- Sits between a cylinder barrel and the steel saddle that carries a tool's handle, and stops the saddle from chafing through the barrel's anodising.
- Barrel: aluminium, 143 mm outside.
- Saddle: a half shell of 149 mm inside diameter, 182 mm long, with bare long edges.
- Four M8 screws pass through toward the axis, 70 mm either side of mid-length and 30 degrees either side of the shell's middle.
- Clamped by those screws, shaken by the manipulator, soaked in sea water.
- 20 a year; no mould can be paid for.

The job is to keep steel off a thin hard skin, in water, under clamping. Acetal takes up little water, so it keeps its thickness, and it slides without scoring.

Barrel and saddle leave 3 mm, which is a sheet thickness. The blank is laser-cut flat with its holes, then formed hot over a mandrel into a half shell. That needs no mould.

The saddle's long edges are where it would dig in if the handle rocked. The liner therefore runs 3 mm past both of them, as short straight laps. Along the barrel it matches the saddle's 182 mm.

The four holes are 9 mm, loose on the M8 screws. The screws join saddle to barrel through the liner, so it prevents chafing but gives no electrical insulation.

The part in build123d (millimetres):

```python
"""Liner. Keeps the saddle from chafing through the anodising, and stands out past both its long edges."""

from build123d import *

BARREL_D = 143
SADDLE_L = 182
LINER_T = 3
LINER_LAP = 3
SADDLE_RI = BARREL_D / 2 + LINER_T
SADDLE_HOLE = 9
SADDLE_SPACING = 140
SADDLE_SCREW_ANGLE = 30
SADDLE_SCREWS = [(along * SADDLE_SPACING / 2, side * SADDLE_SCREW_ANGLE) for along in (-1, 1) for side in (1, -1)]


def on_saddle(x, angle, radius):
    """A place at x from mid-length, angle from the shell's middle and radius from the barrel's axis, with z pointing outward."""
    return Pos(x, 0, 0) * Rot(angle - 90, 0, 0) * Pos(0, 0, radius)


with BuildPart() as liner:
    with BuildSketch(Plane.YZ):
        Circle(SADDLE_RI)
        Circle(BARREL_D / 2, mode=Mode.SUBTRACT)
        split(bisect_by=Plane.YZ)
        with GridLocations(0, BARREL_D + LINER_T, 1, 2):
            Rectangle(LINER_LAP, LINER_T, align=(Align.MAX, Align.CENTER))
    extrude(amount=SADDLE_L / 2, both=True)
    with Locations(*[on_saddle(x, angle, SADDLE_RI) for x, angle in SADDLE_SCREWS]):
        Hole(SADDLE_HOLE / 2, 2 * LINER_T)

result = liner.part
```
